Three copper fingers, each on its own coil spring, press up against a live busbar. Design the piece that holds springs and fingers in a row, so that they can be loaded on the bench and slid sideways into a housing as one set.

Heights are from the housing's floor at its open edge, 14.4 mm from the middle finger. The floor rises by 0.5 degrees away from that edge.
- Fingers: 3.04 mm thick, at 4.8 mm pitch. Their undersides are 12.3 mm up at rest and sink to 11 mm. They must not lean or touch each other.
- Springs: 4.4 mm outside diameter, 11.2 mm long at rest, centred under the fingers. Each presses with up to 39 N.
- Housing: end stops 16.4 mm apart along the row; ridges 1 mm high, at least 6.5 mm apart across it.
- Busbar: lower edge 17.5 mm up, or as much as 1 mm higher or lower.
- Heat: 100 A passes through the fingers; the air reaches 55 °C.
- Yearly need: 80,000.

The springs set the inside of this piece. They are 11.2 mm long under fingers 12.3 mm up, so the pockets end 1.1 mm above the datum. On the sloping floor that leaves about 1 mm of plastic under each spring. This bottom lets the loaded set slide in without the springs dragging on the housing. The underside has the same 0.5 degree slope, so it stands flat.

The block is 16 x 6.4 mm with round ends, to fit between the stops and ridges. Its top is 9 mm up, 2 mm below the fingers at their lowest.

The pockets are about 4.65 mm wide at the block's top. At 4.8 mm pitch only 0.15 mm would remain between them, too thin to fill, so a 2 mm slot joins them.

A comb rises between the fingers to 14.5 mm, below the lowest bar. Its teeth are 1.4 mm thick in a 1.76 mm gap, which leaves 0.18 mm a side.

It is injection moulded in PA6-GF30 V0, flame-retardant and insulating, and parted at the foot of the comb.

CAD program (CadQuery, mm):

```python
"""Contact carrier. The housing's floor at its open edge, the datum for heights, is at x = SPLIT, z = WALL: 1.5 mm above the origin."""

import cadquery as cq

PITCH = 27
WALL = 1.5
COVER_T = 1.6
DRAFT = 0.5
PLAY = 0.25
FIT = 0.1
MID, SPLIT = PITCH / 2, PITCH - COVER_T
LUG_TOP = 16
BLADE_W = 8
RUN_W = 13
EDGE_X = MID + BLADE_W / 2
FINGER_PITCH = 4.8
FINGER_Z = 13.8
CONTACT_X = EDGE_X - RUN_W / 2
CONTACT_Y = 11.5
CARRIER_R, CARRIER_TOP, COMB_T = 3.2, 10.5, 1.4
CONTACT_SPRING = dict(wire=0.8, outer=4.4, active_coils=8, free_length=14, fitted_length=11.2)
POCKET_Z = FINGER_Z - CONTACT_SPRING["fitted_length"]


def level(z):
    """A workplane at height z, centred on the middle contact."""
    return cq.Workplane("XY", origin=(CONTACT_X, CONTACT_Y, z))


# A pocket for each spring and a comb between the fingers; it is loaded on the bench and slid into the body
block = (
    level(CARRIER_TOP)
    .slot2D(2 * FINGER_PITCH + 2 * CARRIER_R, 2 * CARRIER_R)
    .extrude(WALL - CARRIER_TOP, taper=DRAFT)
)
comb = (
    level(CARRIER_TOP)
    .rarray(FINGER_PITCH, 1, 2, 1)
    .rect(COMB_T, 2 * CARRIER_R)
    .extrude(LUG_TOP - CARRIER_TOP, taper=DRAFT)
)
bores = (
    level(LUG_TOP)
    .rarray(FINGER_PITCH, 1, 3, 1)
    .circle((CONTACT_SPRING["outer"] + PLAY + FIT) / 2)
    .extrude(POCKET_Z - LUG_TOP, taper=DRAFT)
)
slit = level(LUG_TOP).rect(2 * FINGER_PITCH, 2).extrude(POCKET_Z - LUG_TOP, taper=DRAFT)

# it stands flat on the drafted floor
floor = (
    cq.Workplane("XY", origin=(SPLIT, 0, WALL))
    .transformed(rotate=(0, DRAFT, 0))
    .rect(60, 60)
    .extrude(-WALL)
)

result = block.union(comb).cut(bores).cut(slit).cut(floor)
```
